Two motor leads leave the swinging cradle of a rotary table through a hollow steel journal. This part keeps them from chafing on the steel. Distances run outward from the journal's inner end.

- Journal: 25 mm bore, 52 mm long, open at both ends. It turns 112 degrees each way with the cradle.
- Cradle: around the journal's inner end is a 36 mm bore. Its floor lies at -2.5 mm, and a 30 mm passage goes on from there.
- A fixed cover starts at 61.5 mm. It grips the leads, which therefore twist inside the journal at every tilt.
- Leads: one of 6.4 mm and one of 4 mm, threaded through before their plugs are fitted. They bend into the passage from the side.
- The part must not work its way out in either direction, and can be reached only when the journal is off.
- Dry, behind seals.
- 300 pieces a year.

Leads that twist against a steel edge wear through, so the whole bore is lined. Acetal is smooth and needs no grease. At 300 a year it is turned from rod, which saves a mould.

The bore is 20 mm. Side by side the two leads take 10.4 mm, so they can roll over each other freely. That leaves a wall of 2.55 mm in the journal. The sleeve runs the full 52 mm and ends flush, so no steel edge is left bare. Both mouths are chamfered, by 1.5 mm where the leads bend in and by 1 mm at the outer end.

The outside measures 25.1 mm, a press fit of 0.1 mm. Plastic relaxes with time, so the press is not trusted alone. A collar, 35 mm across and 2 mm thick, lies in the 2.5 mm space between journal and cradle. It can move 0.5 mm and no further, whichever way the leads pull.

CAD program (CadQuery, mm):

```python
"""Cable guide."""

import cadquery as cq

JOURNAL_PILOT = 36
JOURNAL_SPIGOT = 6
JOURNAL_BORE = 25
JOURNAL_L = 46
GUIDE_D, GUIDE_BORE, GUIDE_COLLAR = JOURNAL_PILOT - 1, 20, 2  # its collar is shut in under the journal

inner = cq.selectors.RadiusNthSelector(0)
outer = cq.selectors.RadiusNthSelector(-1)

result = (
    cq.Workplane("XY")
    .circle(GUIDE_D / 2)
    .extrude(-GUIDE_COLLAR)
    .union(cq.Workplane("XY", origin=(0, 0, -GUIDE_COLLAR))
           .circle((JOURNAL_BORE + 0.1) / 2)
           .extrude(GUIDE_COLLAR + JOURNAL_L + JOURNAL_SPIGOT))
    .faces(">Z").workplane().hole(GUIDE_BORE)
    .faces(">Z").edges(inner).chamfer(1)
    .faces(">Z").edges(outer).chamfer(0.6)
    .faces("<Z").edges(outer).chamfer(0.4)
    .faces("<Z").edges(inner).chamfer(1.5)
)
```
